Please close the right-hand end of the operator console on a benchtop soldering robot. The console is a folded skin of 1.5 mm steel, bent with a 3 mm outer radius. Seen from the side, with the machine's front face as zero and heights from the bench, its outer corners lie at (0, 128), (53 forward, 96), (53 forward, 38) and (0, 38). The skin stops 1.5 mm short of the console's full width.

The emergency stop sits in this end, 27 mm forward and 72 mm up. It has a 16 mm threaded body, a 20 mm flange outside and a panel nut inside, and reaches 28 mm inward. People will hit it hard with a flat hand. The end is in full view and must match the white console. Indoor use; 200 a year.

The end has to carry a struck button and look like one piece with the skin. I use 1.5 mm DC01 steel, the skin's own thickness, so both edges melt alike when they are TIG welded. It also fills exactly the width that the skin leaves.

The plate lies over the skin's end and has the same outline, with 3 mm corners that follow the outer bends. The weld can then be dressed flush, and white powder coat hides it.

A laser cuts outline and button hole in one go, so the piece needs no bend and no drilling. The hole is 16.2 mm, 0.1 mm of room a side for the 16 mm body, and the 20 mm flange covers its edge by 1.9 mm all round. Powder coat is 0.06 to 0.1 mm thick and would leave 0.04 mm of that room or none, so the hole must be plugged while the console is coated; the flange hides the bare edge.

The part in FreeCAD (millimetres):

```python
"""Right console end."""

import FreeCAD as App
import Part
from FreeCAD import Vector

SHEET, BEND_R = 1.5, 1.5
BASE_Z = 38
CONSOLE_HALF, CONSOLE_DEPTH, CONSOLE_KNEE, CONSOLE_TOP = 196, 53, 96, 128
BUTTON_D = 16
STOP_AT = (-27, 72)
RIGHT = Vector(1, 0, 0)

CONSOLE_SIDE = [(0, CONSOLE_TOP), (-CONSOLE_DEPTH, CONSOLE_KNEE), (-CONSOLE_DEPTH, BASE_Z), (0, BASE_Z)]
inside = CONSOLE_HALF - SHEET

corners = [Vector(inside, y, z) for y, z in CONSOLE_SIDE]
part = Part.Face(Part.makePolygon(corners + corners[:1])).extrude(RIGHT * SHEET)
part = part.makeFillet(SHEET + BEND_R, [e for e in part.Edges if e.BoundBox.XLength > SHEET / 2])

opening = Part.makeCylinder(BUTTON_D / 2 + 0.1, SHEET + 2, Vector(inside - 1, *STOP_AT), RIGHT)

result = part.cut(opening)
Part.show(result)
```
